This part closes the front of a small ducted propeller on an indoor blimp, so that no finger reaches the blades while air passes both ways. It lies on the end of a ring of 102 mm bore and 104.8 mm outside diameter, which has three 6.4 mm bosses at 54.4 mm radius, 120 degrees apart, with pilot holes for 2.9 mm tapping screws. The 96 mm propeller has a 10 mm hub, and its blades run 11 mm behind the ring's end; ISO 13857 allows gaps of up to 6 mm at 10 mm distance. The workshop makes 12 a year, without tooling.

A flat guard can be cut whole by laser, with no tool. I choose 3 mm acetal because it is tough and springs back when a thin bar is pushed.

Blades at 11 mm allow gaps of 6 mm. Five rings between the centre and the rim, with bars 1.6 mm wide, leave 5.7 mm. Twelve spokes tie them together and carry a push on the middle to the rim, which bears on the ring's end. Three of the spokes run straight to the screw ears, where the screws hold the guard against a pull.

The centre is a plain 16 mm disc: it covers the propeller's hub, where little air flows. The rim is 2.4 mm wide and covers the ring's 1.4 mm wall. Each ear is 6.8 mm across, a little larger than the boss under it, with a 3.4 mm hole.

CAD program (CadQuery, mm):

```python
"""Tail screen."""

import math
import cadquery as cq

RING_BORE = 102
RING_WALL = 1.4
RING_BOSS_R = 54.4
BAR_W = 1.3
SCREEN_BAR = 1.6
SCREEN_T = 3
SPOKES = 12
TAIL_GAP = 6
CLEAR_3 = 3.4
BOSS_D = 6.4


def sin(a):
    return math.sin(math.radians(a))


def cos(a):
    return math.cos(math.radians(a))


def ring_of(radius, count, start=0):
    return [(radius * cos(start + 360 * k / count), radius * sin(start + 360 * k / count)) for k in range(count)]


RING_BOSSES = ring_of(RING_BOSS_R, 3, 30)


def grid(hub, bore, gap, start, bar=BAR_W):
    """Rings, no more than the gap apart, and spokes between a hub and a bore."""
    count = math.ceil((bore / 2 - hub / 2 + bar) / (gap + bar))
    pitch = (bore / 2 - hub / 2 + bar) / count
    bars = (
        cq.Workplane("XY")
        .polarArray((hub + bore) / 4, start, 360, SPOKES)
        .rect((bore - hub) / 2 + 1, bar)
        .extrude(SCREEN_T)
    )
    for k in range(count - 1, 0, -1):
        ring = (
            cq.Workplane("XY")
            .circle(hub / 2 + k * pitch)
            .circle(hub / 2 + k * pitch - bar)
            .extrude(SCREEN_T)
        )
        bars = bars.union(ring)
    return bars


bore = RING_BORE
rim = RING_BORE + 2 * RING_WALL
gap = TAIL_GAP
bosses = RING_BOSSES
start = 30

guard = (
    cq.Workplane("XY")
    .circle(rim / 2)
    .circle(bore / 2 - 1)
    .extrude(SCREEN_T)
    .union(grid(16, bore - 2, gap, start, SCREEN_BAR))
    .union(cq.Workplane("XY").circle(8).extrude(SCREEN_T))
    .union(cq.Workplane("XY").pushPoints(bosses).circle(BOSS_D / 2 + 0.2).extrude(SCREEN_T))
    .cut(cq.Workplane("XY").pushPoints(bosses).circle(CLEAR_3 / 2).extrude(SCREEN_T))
)

result = guard
```
